A vacuum capacitor is tuned by this shaft, either by a motor through a hub or by hand with a knob or screwdriver. It turns a bronze nut. In use the shaft is live, at up to 9 kV: turn it by hand only with the power off and the capacitor discharged.

Take the nut's top face as datum. The nut has a 10 mm bore, 18.1 mm outside diameter at the top, and a 2 mm cross hole for a spring pin 6 mm below the datum. A screw inside rises to 10 mm below the datum; do not touch it.

The shaft must end 17 mm above the datum and fit 6.35 mm bores. The hub reaches 13 mm down from the shaft's end and grips with two M3 set screws at right angles, 8 mm below that end. Hubs must come off again after the screws have been tight.

The torque is up to 0.18 N m, in clean air. Quantity: 1,000 a year.

Strength is no issue here: 0.18 N m gives about 16 × 180 / (π × 6³) = 4.2 MPa where the flats thin the shaft to 6 mm. Fit and service decide. Stainless 303 turns well and needs no plating that would change the fits.

A 9.98 plug, 9 long, centres the shaft in the nut and ends 1 mm above the screw's highest point. The pin's hole crosses it 6 below the datum. A collar, 13 across and 1 thick, rests on the nut and sets the height.

Above the collar are 16 mm of 6.33 shaft. Two flats at right angles run 10 mm down from the end, so both set screws bear on them. They are about 0.34 deep, and the burrs that the screws raise stay below the round surface and do not lock the hub.

A slot across the end, 1.5 wide and 2.5 deep, takes a screwdriver. It lies at 45° to the flats and runs out between them, so that it cuts neither.

CAD program (OpenSCAD, mm):

```openscad
// Tuning shaft. z = 0 is the plug's lower end, 9 below the nut's top face (BOSS_TOP).

$fn = 96;

EDGE = 0.3;  // broken edges
BODY_H = 115;
BOSS_TOP = BODY_H + 22;
NUT_BORE = 10;
// quarter-inch tuning shaft
SHAFT_D = 6.35;
SHAFT_L = 16;
SHAFT_TOP = BODY_H + 39;
PLUG_L = 9;
SHAFT_COLLAR_D = 13;
SHAFT_PLAY = 0.02;
FLAT_L = 10;
FLAT_AT = 6 - SHAFT_D / 2;
SLOT_W = 1.5;
SLOT_H = 2.5;
SHAFT_Z = BOSS_TOP - PLUG_L;
CROSS_PIN_D = 2;
CROSS_PIN_Z = BOSS_TOP - 6;

plug = NUT_BORE - SHAFT_PLAY;
shaft = SHAFT_D - SHAFT_PLAY;
top = SHAFT_TOP - SHAFT_Z;
eps = 0.01;

module turned() {
    rotate_extrude()
        polygon([
            [0, 0],
            [plug / 2 - EDGE, 0],
            [plug / 2, EDGE],
            [plug / 2, PLUG_L],
            [SHAFT_COLLAR_D / 2, PLUG_L],  // the collar seats on the nut
            [SHAFT_COLLAR_D / 2, top - SHAFT_L - EDGE],
            [SHAFT_COLLAR_D / 2 - EDGE, top - SHAFT_L],
            [shaft / 2, top - SHAFT_L],
            [shaft / 2, top - EDGE],
            [shaft / 2 - EDGE, top],
            [0, top]
        ]);
}

module flats() {
    for (a = [0, 90])
        rotate([0, 0, a])
            translate([FLAT_AT, -SHAFT_D / 2, top - FLAT_L])
                cube([SHAFT_D, SHAFT_D, FLAT_L + eps]);
}

module slot() {
    rotate([0, 0, 45])
        translate([-NUT_BORE / 2, -SLOT_W / 2, top - SLOT_H])
            cube([NUT_BORE, SLOT_W, SLOT_H + eps]);
}

module cross_pin_hole() {
    translate([0, 0, CROSS_PIN_Z - SHAFT_Z])
        rotate([0, 90, 0])
            cylinder(d = CROSS_PIN_D, h = NUT_BORE + 2, center = true);
}

difference() {
    turned();
    flats();
    slot();
    cross_pin_hole();
}
```
